- The floor of a wheeled cabinet for laser equipment.
- Datum: the middle of the floor.
- The cabinet's sheet walls stand all round, their inner faces 676 mm apart across and 1,106 mm apart lengthwise. They are joined to this part and hang on it.
- Four castors below, on steel pads of 100 x 84 mm, centred at (±285, ±500).
- A water chiller of 55 kg stands on top, 440 x 780 mm, fixed by M6 screws at (±240, ±350). The screws go in from above, and there is no reach underneath for a spanner.
- Door openings begin 54 mm above the floor's underside; nothing may stand up into them.
- The cabinet is rolled over workshop floors.
- Quantity: 120 a year.

A flat 3 mm sheet would sag far too much between castors 1,000 mm apart: with the chiller's 540 N, 5FL³/384EI gives 22 mm. Folding the edges up 30 mm makes a tray. Its two long rims raise the stiffness about thirtyfold, and the sag falls below 1 mm. The stress is then 540 x 1,000 / 8 = 67,500 N mm over 1,650 mm³, or 41 MPa.

The rims also give the walls a broad face to be welded to, and at 30 mm they stay below the door openings. The tray fills the space between the walls, 676 x 1,106 mm. The rims stop short of the corners, so the four folds don't collide on the brake.

Four 8.7 mm holes take M6 clinch nuts, so the chiller's screws need no spanner below. Laser and press brake make it from S235 sheet without any tooling of its own.

The part in build123d (millimetres):

```python
"""Cabinet deck."""

from build123d import *

SHEET, BEND_R = 2, 2
CABINET_WIDTH = 680
CABINET_LENGTH = 1110
DECK = 3
DECK_RIM = 30
CUT = Mode.SUBTRACT
DOWNWARD = (Align.CENTER, Align.CENTER, Align.MAX)
WAYS = {"+X": (1, 0, 0), "-X": (-1, 0, 0), "+Y": (0, 1, 0), "-Y": (0, -1, 0), "+Z": (0, 0, 1), "-Z": (0, 0, -1)}
CENTRE = [(0, 0)]


def facing(way, x=0, y=0, z=0):
    """The plane through a point that looks along a way. Its first axis is x, or y if it looks along x."""
    return Plane((x, y, z), (0, 1, 0) if "X" in way else (1, 0, 0), WAYS[way])


def level(z):
    return Plane.XY.offset(z)


def corners(wide, high, at=(0, 0)):
    return [(at[0] + i * wide / 2, at[1] + k * high / 2) for i in (-1, 1) for k in (-1, 1)]


def spots(plane, points):
    return [plane.location * Pos(*p) for p in points]


def holes(plane, d, depth, points=CENTRE):
    with Locations(*spots(plane, points)):
        Cylinder(d / 2, depth, align=DOWNWARD, mode=CUT)


def outline(*points):
    """A face through corners (x, y), rounded where a radius follows."""
    face = Face(Wire.make_polygon([p[:2] for p in points]))
    for p in points:
        if len(p) > 2 and p[2]:
            face = face.fillet_2d(p[2], [face.vertices().sort_by_distance((*p[:2], 0))[0]])
    return face if face.normal_at().Z > 0 else -face


def prism(plane, face, height, taper=0, mode=Mode.ADD):
    extrude(plane * face, amount=height, dir=plane.z_dir, taper=taper, mode=mode)


def folded(path, thick=SHEET, r=BEND_R):
    """The section of a bent sheet that lies to the left of a path."""
    path = [Vector(*p) for p in path]
    ways = [(b - a).normalized() for a, b in zip(path, path[1:])]
    near, far = [], []
    for p, a, b in zip(path, [ways[0], *ways], [*ways, ways[-1]]):
        turn = a.cross(b).Z
        q = p + (a + b).rotate(Axis.Z, 90) * (thick / (1 + a.dot(b)))
        radii = (0, 0) if abs(turn) < 1e-9 else (r + thick, r) if turn > 0 else (r, r + thick)
        near.append((p.X, p.Y, radii[0]))
        far.append((q.X, q.Y, radii[1]))
    return outline(*near, *far[::-1])


def tray(wide, high, rim, thick=SHEET, down=False):
    """A sheet on z = 0 whose four edges are folded to a height over all, with relieved corners."""
    middle = facing("-Z", z=thick) if down else Plane.XY
    for turn, across, along in ((0, wide, high), (90, high, wide)):
        length = along - 4 * thick - 2
        section = folded([(-across / 2, rim), (-across / 2, 0), (across / 2, 0), (across / 2, rim)], thick, thick)
        prism(Plane(middle.location * Rot(0, 0, turn) * Plane.XZ.offset(-length / 2).location), section, length)


CABINET_INSIDE = CABINET_WIDTH - 2 * SHEET
UNIT_SCREWS = (480, 700)
UNIT_NUT_HOLE = 8.7


def unit_tray(wide, down):
    tray(wide, CABINET_LENGTH - 2 * SHEET, DECK_RIM, DECK, down)
    holes(level(DECK), UNIT_NUT_HOLE, DECK, corners(*UNIT_SCREWS))


with BuildPart() as deck:
    unit_tray(CABINET_INSIDE, False)

result = deck.part
```
